A robot's controllers, 12 kg in all, go on one carrier, which also closes the back of the lift column. 150 a year.

Across (y) from the machine's centre, up (z) from the floor, mm:

- Two posts have M4 threads at y ±75, z 652, 990 and 1,234.
- Between the posts, sheets end at z 640 below and begin at 1,247 above. The seams are taped.
- Free width: y −115 to 354.
- Units, width x height: wheel drives 80 x 130 at y −50, 50, 150, 250, z 740; at z 905, servo drives 70 x 130 at −50, 40, safety controller 90 x 100 at 150, switch 60 x 100 at 250, terminal 36 x 100 at 308; at z 1,112, arm controller 220 x 200 at 20, computer 150 x 200 at 235.
- M4x6 screws pass 2 mm ears, 6 beyond each case's top and bottom: one at mid-width, or on the two widest units two, 15 from the sides.

One flat plate carries all eleven units: laser-cut 5052, 5 mm thick, with its 26 unit holes tapped M4. The aluminium also spreads the drives' heat.

The thickness comes from the screws. They reach 4 mm into the plate, so they hold in its own thread and don't come out behind, where they would meet the posts.

The plate runs from z 642 to 1,245, which leaves a 2 mm seam to the sheet below and another to the sheet above, both taped. A lower edge at z 640 would have no play: with the sheet below welded more than 0.25 mm too high, the 4.5 mm holes would no longer let the screws into the posts' threads. The plate spans y −108 to 330 and so covers the gap between the posts. The far side overhangs them by 225 mm, but the units' weight acts mostly in the plate's own plane, where it is stiff.

The six 4.5 mm mounting holes fall below, between and above the rows of units. The plate can be wired on the bench and fitted, or taken out, with everything on it.

The model, in FreeCAD:

```python
"""Control plate."""

import FreeCAD as App
import Part
from FreeCAD import Vector

RAIL_Y = 75
BLOCK_H = 40
WEB_X, WEB_T = 22, 10
BAR_X = WEB_X + WEB_T + BLOCK_H
BAR_T = 12
POST = 60
POST_X = BAR_X + BAR_T
PLATE_T = 5
CONTROL_X, CONTROL_Y0, CONTROL_Y1, CONTROL_Z0, CONTROL_Z1 = POST_X + POST, -108, 330, 640, 1245
BACK_GAP = 2  # between the plate and the welded sheet that ends below it at CONTROL_Z0, a taped seam
CONTROL_BOLTS = [(s * RAIL_Y, z) for s in (1, -1) for z in (652, 990, 1234)]
CONTROL_UNITS = {
    "Wheel drive": ((80, 130, 45), [(-50, 740), (50, 740), (150, 740), (250, 740)]),
    "Servo drive": ((70, 130, 60), [(-50, 905), (40, 905)]),
    "Safety controller": ((90, 100, 90), [(150, 905)]),
    "Network switch": ((60, 100, 70), [(250, 905)]),
    "Control terminal": ((36, 100, 50), [(308, 905)]),
    "Arm controller": ((220, 200, 100), [(20, 1112)]),
    "Computer": ((150, 200, 70), [(235, 1112)]),
}
CLEAR = {3: 3.4, 4: 4.5, 5: 5.5, 6: 6.6, 8: 9, 10: 11, 12: 13.5}
X = Vector(1, 0, 0)


def holes(spots, d, depth):
    """Plain holes along x, from the back of the plate at each (y, z)."""
    return [Part.makeCylinder(d / 2, depth, Vector(CONTROL_X, y, z), X) for y, z in spots]


def unit_screws(name):
    (w, h, _), _ = CONTROL_UNITS[name]
    return [(x, s * (h / 2 + 6)) for s in (1, -1) for x in ((0,) if w < 120 else (15 - w / 2, w / 2 - 15))]


def unit_holes(names):
    spots = [(u + x, v + y) for name in names for u, v in CONTROL_UNITS[name][1] for x, y in unit_screws(name)]
    return holes(spots, 4, PLATE_T)


z0 = CONTROL_Z0 + BACK_GAP
plate = Part.makeBox(PLATE_T, CONTROL_Y1 - CONTROL_Y0, CONTROL_Z1 - z0, Vector(CONTROL_X, CONTROL_Y0, z0))
corners = [e for e in plate.Edges if abs(e.Length - PLATE_T) < 1e-6]
plate = plate.makeFillet(6, corners)

result = plate.cut(holes(CONTROL_BOLTS, CLEAR[4], PLATE_T) + unit_holes(CONTROL_UNITS))
Part.show(result)
```
